Please design the label that carries printed data on the left side of a circuit breaker's case. The breaker works indoors and is handled by electricians.

Heights are from the case's lower edge, depths from the mounting panel. The side is plastic and flat from height 48 to 81, where a shallow recess begins, and from depth 2 to 78. A joint between the base and the middle cover crosses it at depth 44. These two stay together for life, because the arcing spaces are behind them. In front of depth 78 lies a front cover that is taken off for accessories. Above height 78 its sides slope back, and they reach depth 73.3 at height 81.2. The label must not hinder its removal.

The label goes on last, after the breaker has been tested. Volume is 60,000 a year.

A printed label needs area and a face it will stay on. I use self-adhesive polyester film 0.1 mm thick, cut on a steel-rule die. The die is cheap, and a plain outline asks for nothing better.

The label is 25.5 mm high and 68.5 mm deep, from height 54.5 to 80 and from depth 4.5 to 73. That keeps it 1 mm below the recess, where an edge without support would lift. It also ends just behind the front cover's sides, which reach back to depth 73.3 at most and to 75.1 at the label's top edge, so the cover can come off without touching it.

It crosses the joint at depth 44 on purpose. Anyone who parts the base from the middle cover has to cut or peel the film. A cut shows. Careful peeling may not, because polyester film can come off whole and be stuck back, so an intact label is no proof that the case was never opened.

The corners have a radius of 1.5 mm, because square ones catch and peel first.

CAD program (FreeCAD, mm):

```python
"""Lower label."""

import FreeCAD as App
import Part
from FreeCAD import Vector

LOWER_LABEL = (54.5, 80, 4.5, 73)
FILM = 0.1

x0, x1, y0, y1 = LOWER_LABEL

label = Part.makeBox(x1 - x0, y1 - y0, FILM, Vector(x0, y0, 0))
corners = [e for e in label.Edges if e.BoundBox.ZLength > FILM / 2]
label = label.makeFillet(1.5, corners)

result = label
Part.show(result)
```
